Inside a robot's elbow, one part must hold the motor's stator on the same axis as the gear and the front shaft bearing. One per robot, 150 a year.

From the gear's rear face, in mm:

- Gear ring: 135 across, with a centring spigot 110 across and 2.5 high. Twelve M6 screws on a 120 circle clamp the stack from the motor's side.
- 3 to 7.5: shaft seal, outside 55.
- 8 to 15: ball bearing, outside 58, width 7.
- 22 to 56: stator, outside 85, to be bonded; its windings, 80.5 across, reach 5 further at both ends.
- 66: end shield with a spigot 3 long, and four M4 screws on a 96 circle.
- The motor's 6 mm lead leaves sideways at 58.5.

The cast joint housing around it is 138 inside. Supply wires and a 6 mm air hose must rise between the two. The stator's heat has to get out.

Three seats must share one axis and heat must flow outward, so this is a turned piece in 6061-T6, with its holes drilled afterwards.

At the gear end a recess 110 mm wide and 3 deep fits over the gear's spigot. A flange 135 mm across and 9 thick takes the twelve screws. Behind it the body drops to 106 mm, which clears the screw heads and leaves 16 mm to the casting for wires and hose.

Inside, the seal's seat (55 mm) and the bearing's (58 mm) lie in one solid web. The stator's bore is 85.1 mm, for a thin bond that carries heat. It ends at a shoulder 82.1 mm wide that stops the stator at 22 mm but clears its windings. The same bore centres the end shield.

The wall is 10.4 mm thick, so the four blind M4 threads fit in its end with about 3 mm of metal on either side. A 7 mm side hole lets the lead out between two of them.

The part in CadQuery (millimetres):

```python
"""Medium motor housing. The gear's rear face lies at z = 88, and z rises toward the end shield."""

import cadquery as cq

PITCH = {2: 0.4, 3: 0.5, 4: 0.7, 5: 0.8, 6: 1, 8: 1.25, 10: 1.5, 12: 1.75, 20: 2.5}
CLEAR = {3: 3.4, 4: 4.5, 5: 5.5, 6: 6.6, 8: 9, 10: 11, 12: 13.5, 20: 22}
LEAD_IN = 0.5
GLUE = 0.1

race = (64, 96, 135, 20)  # crossed roller bearing: bore, roller circle, outside, width
outer = (120, 12, 6)  # through motor housing, circular spline, gear case and web into the outer ring
register = 110  # of the circular spline
disc = (95, 13)  # output flange: diameter, thickness
cup = (102, 53)  # flexspline: diameter, length
spline = (135, 25)  # circular spline: diameter, width
front = (6809, 45, 58)  # ball bearings: number, bore, outside
seal = 55
motor = (85, 56, 34, 5)  # stator, rotor, stack, end winding
can, flange = 106, 9  # motor housing: diameter, its flange's thickness
shield_screws = (96, 4, 4)
brake = (20, 5)  # height, N m
lengths = (40, 90, 20, 14, 35)  # of the inner, outer, boss, wave and shield screws
leads = (6, 3.4)  # diameters of the motor's lead and of the supply's wires

SEAM = 1
PILOT = 3
SEAL_W = 5
BALL_W = 7

race_top = race[3] + SEAM
ring_top = race_top + SEAM
cup_foot = ring_top + disc[1]
gear_top = cup_foot + cup[1]
front_z = gear_top + PILOT + SEAL_W
wall_top = front_z + BALL_W
stack_z = wall_top + 2 + motor[3]
stack_top = stack_z + motor[2]
can_top = stack_top + motor[3] + 5
rear_z = can_top - PILOT
shield_top = can_top + 7
brake_top = shield_top + brake[0]
lead_z = rear_z - 1.5 - leads[0] / 2


def bolt_holes(circle, z, d, depth):
    """The holes lie half a pitch off the axes."""
    across, count, _ = circle
    return (
        cq.Workplane("XY", origin=(0, 0, z))
        .polarArray(across / 2, 180 / count, 360, count)
        .circle(d / 2)
        .extrude(depth)
    )


def half_section(corners):
    """The section of a round piece through corners (diameter, z); a third number chamfers that corner."""
    points = [cq.Vector(c[0] / 2, c[1], 0) for c in corners]
    path = []
    for k, (corner, p) in enumerate(zip(corners, points)):
        sides = (points[k - 1], points[(k + 1) % len(points)])
        path += [p + (q - p).normalized() * corner[2] for q in sides] if len(corner) > 2 else [p]
    return cq.Workplane("XZ").polyline([(p.x, p.y) for p in path]).close()


def turned(*corners):
    return half_section(corners).revolve(360, (0, 0), (0, 1))


z, bore = gear_top, motor[0] + GLUE
housing = turned(
    (register, z, 0.4), (spline[0], z, LEAD_IN), (spline[0], z + flange, LEAD_IN), (can, z + flange),
    (can, can_top, LEAD_IN), (bore, can_top, LEAD_IN), (bore, stack_z), (bore - 3, stack_z),
    (bore - 3, wall_top), (front[2], wall_top, LEAD_IN), (front[2], front_z), (seal, front_z),
    (seal, z + PILOT, LEAD_IN), (register, z + PILOT),
)

# Clearance holes through the flange
housing = housing.cut(bolt_holes(outer, z, CLEAR[outer[2]], flange + 0.5))

# A blind thread is drilled three pitches deeper.
m = shield_screws[2]
deep = lengths[4] - brake_top + can_top + 2
drilled = deep + 3 * PITCH[m]
tap_drill = round(m - PITCH[m] + 0.01, 1)
housing = housing.cut(bolt_holes(shield_screws, can_top, tap_drill, -drilled))
housing = housing.cut(bolt_holes(shield_screws, can_top, m, -deep))

# The motor's lead
lead_hole = (
    cq.Workplane("YZ", origin=(-can / 2, 0, lead_z))
    .circle((leads[0] + 1) / 2)
    .extrude((can - motor[0]) / 2 + 1)
)

result = housing.cut(lead_hole)
```
